A robot's square foot stands on its track carriage on two supports, one along each side. One design must serve both sides, turned by half a turn; that makes 400 a year.

From the robot's axis, for the side at positive y:
- Carriage below: M12 threads at x ±90, y 147, in 25 mm plate. Pins of 12 mm at x ±170, y 132 stand up 20 mm.
- Foot above, 370 mm wide: M16 × 50 screws at x ±160, y 160, through 24 mm of iron. One 12 mm pin at x 170, y 132 (x −170 in the turned support's own terms) reaches down 24 mm.
- Some pins have a collar 16 mm in diameter and 3 mm thick at the joint face.

Keep between y 95 and 200, and clear of a cable opening that starts at x −189. Tipping of 4,100 N m pulls up to 9 kN on one M16 screw.

Pins from above and below meet on the same line, so one reamed 12 mm hole through the part serves both and keeps foot and carriage aligned. The pins take 24 + 20 = 44 mm, which sets the height: 49 mm leaves 5 mm between them.

I use S235 flat bar, 370 × 76.2 mm. Both faces are milled, since they carry the robot's level.

The M16 threads are 30 mm deep, and the screws reach 26 mm into them. At 9 kN they are lightly loaded. The M12 screws go down through 35 mm of steel, with their heads in counterbores 14 mm deep so that the foot lies flat above them.

Each pin hole has a recess at both ends, 18 mm across and 3.3 mm deep, for the collars. Having them on both faces and at both ends lets the same piece be turned round for the other side. Edges are broken and the bar is painted.

The model, in CadQuery:

```python
"""Riser, for the side at positive y. x = 0 is the robot's axis, y = 0 lies 147 mm from it on the line of the M12 screws, and z = 0 is the face on the carriage."""

import cadquery as cq


def grid(us, vs):
    return [(u, v) for u in us for v in vs]


PITCH = {3: 0.5, 4: 0.7, 5: 0.8, 6: 1, 8: 1.25, 10: 1.5, 12: 1.75, 16: 2}  # ISO coarse threads
CLEAR = {3: 3.4, 4: 4.5, 5: 5.5, 6: 6.6, 8: 9, 10: 11, 12: 13.5, 16: 18}  # ISO 273 medium, but for M16, which has 17.5 there
FOOT = 370
FOOT_BOLTS = 320
FOOT_PINS = grid((170,), (-132, 132))
RISER, RISER_Y, RISER_SPOTS = (FOOT, 76.2, 49), 147, grid((-90, 90), (0,))
DIAMOND_RECESS = (18, 3.3)
RISER_PIN_HOLES = grid((-FOOT_PINS[1][0], FOOT_PINS[1][0]), (FOOT_PINS[1][1] - RISER_Y,))
RISER_TAPS = grid((-FOOT_BOLTS / 2, FOOT_BOLTS / 2), (FOOT_BOLTS / 2 - RISER_Y,))


def drill_depth(d, depth):
    """How deep the drill goes ahead of the tap in a blind hole."""
    return depth + 2.5 * PITCH[d]


def tapped(d, depth):
    """The room that a blind tapped hole takes out below z = 0."""
    core, drilled = d - PITCH[d], drill_depth(d, depth)
    return (
        cq.Workplane("XZ")
        .polyline([
            (0, 0.2), (d / 2, 0.2), (d / 2, -depth), (core / 2, -depth),
            (core / 2, -drilled), (0, -drilled - 0.18 * core),
        ])
        .close()
        .revolve(360, (0, 0, 0), (0, 1, 0))
    )


result = (
    cq.Workplane("XY")
    .box(*RISER, centered=(True, True, False))
    .faces(">Z").workplane(origin=(0, 0, 0))
    .pushPoints(RISER_SPOTS)
    .cboreHole(CLEAR[12], 20, 14)
)

for x, y in RISER_TAPS:
    result = result.cut(tapped(16, 30).translate((x, y, RISER[2])))

result = (
    result
    .faces(">Z").workplane(origin=(0, 0, 0))
    .pushPoints(RISER_PIN_HOLES)
    .cboreHole(12, *DIAMOND_RECESS)
)

recesses = (
    cq.Workplane("XY")
    .pushPoints(RISER_PIN_HOLES)
    .circle(DIAMOND_RECESS[0] / 2)
    .extrude(DIAMOND_RECESS[1])
)
result = result.cut(recesses)
```
